- The sliding lower half of a table tripod's leg.
- Datum: its top end with the leg closed, against the fittings above.
- It runs between two round wooden rails, 14 mm across, with axes 17 either side of its centreline when clamped. They end 273 below the datum.
- A band round the rails, 12 wide and centred 238.5 down, leaves 14.6 mm front to back.
- A thumbscrew presses the rails together with 250 N. The leg must then hold 30 N lengthwise.
- Stroke at least 186 mm. A stop peg sits on the inner face, 14 below the top, on a 2.5 mm wood screw that enters 8.5.
- A folded metal shoe, inside bend radius 1, covers the lower end and outer face. Three 2.5 mm wood screws enter 11 mm, at 13 (5.5 either side) and 7.5 (centre) above that end.
- Dry winters, damp summers.
- 1,800 a year.

Friction on the rails carries the load, and wood on wood grips well: 2 faces × 250 N × 0.2 = 100 N against the 30 N asked. I use acacia with the grain lengthwise, sawn, routed, stained and varnished.

The section is 24 by 14 mm, which leaves 0.6 mm in the band. Both edges are hollowed to an 8 mm radius. On a rail of 7 mm radius that touches along the middle, while the lips reach 2 mm past the rail's inner side and keep the slider from falling out.

At 288 mm long it stands 15 mm below the closed rails, so the shoe's sole stays clear of them. The lower end is bevelled 1.5 mm to clear the shoe's bend. Pilot holes of 1.8 mm keep the screws from splitting the wood. The outer face has a shallow flute, 2 mm deep.

The model, in CadQuery:

```python
"""Slider."""

import math

import cadquery as cq

EDGE = 0.3
RAIL_D = 14
RAIL_X = 17
SLIDER_W, SLIDER_T, SLIDER_LEN, SLIDER_BEVEL = 24, 14, 288, 1.5
COVE_R = 8  # hollow edges that run on the rails
FLUTE_R, FLUTE_DEPTH, FLUTE_FROM, FLUTE_TO, FLUTE_RUNOUT = 6, 2, 67, 224, 12
PEG_Z = 14
SHOE_SCREWS = [(-5.5, 13), (5.5, 13), (0, 7.5)]  # across, and up from the slider's end
BIG_SCREW = (2.5, 12, 5, 1.7)
BIG_PILOT = 1.8
PILOT_DEPTH = 9

face, cove = -SLIDER_T / 2, RAIL_X - RAIL_D / 2 + COVE_R

slider = (
    cq.Workplane("XY", origin=(0, 0, -SLIDER_LEN))
    .box(SLIDER_W, SLIDER_T, SLIDER_LEN, centered=(True, True, False))
    .faces("<Z")
    .edges("|X")
    .chamfer(SLIDER_BEVEL)
)
coves = cq.Workplane("XY").pushPoints([(-cove, 0), (cove, 0)]).circle(COVE_R).extrude(-SLIDER_LEN)
slider = slider.cut(coves)

# the flute runs out of the face along an arc at each end
y = face - FLUTE_R + FLUTE_DEPTH
y_end = face - FLUTE_R - EDGE
rise = y - y_end
arc_r = (rise**2 + FLUTE_RUNOUT**2) / (2 * rise)
angle = math.asin(FLUTE_RUNOUT / arc_r)
y_mid = y - arc_r * (1 - math.cos(angle / 2))
z_mid = arc_r * math.sin(angle / 2)
top, bottom = -FLUTE_FROM - FLUTE_RUNOUT, -FLUTE_TO + FLUTE_RUNOUT
path = (
    cq.Workplane("YZ")
    .moveTo(y_end, -FLUTE_FROM)
    .threePointArc((y_mid, top + z_mid), (y, top))
    .lineTo(y, bottom)
    .threePointArc((y_mid, bottom - z_mid), (y_end, -FLUTE_TO))
)
flute = (
    cq.Workplane(
        cq.Plane(
            origin=(0, y_end, -FLUTE_FROM),
            xDir=(1, 0, 0),
            normal=(0, math.sin(angle), -math.cos(angle)),
        )
    )
    .circle(FLUTE_R)
    .sweep(path)
)
slider = slider.cut(flute)

shoe_pilots = (
    cq.Workplane("XZ", origin=(0, face, -SLIDER_LEN))
    .pushPoints(SHOE_SCREWS)
    .circle(BIG_PILOT / 2)
    .extrude(-(BIG_SCREW[1] - 0.5))
)
peg_pilot = (
    cq.Workplane("XZ", origin=(0, -face, -PEG_Z))
    .circle(BIG_PILOT / 2)
    .extrude(PILOT_DEPTH + 0.5)
)
slider = slider.cut(shoe_pilots).cut(peg_pilot)

result = slider
```
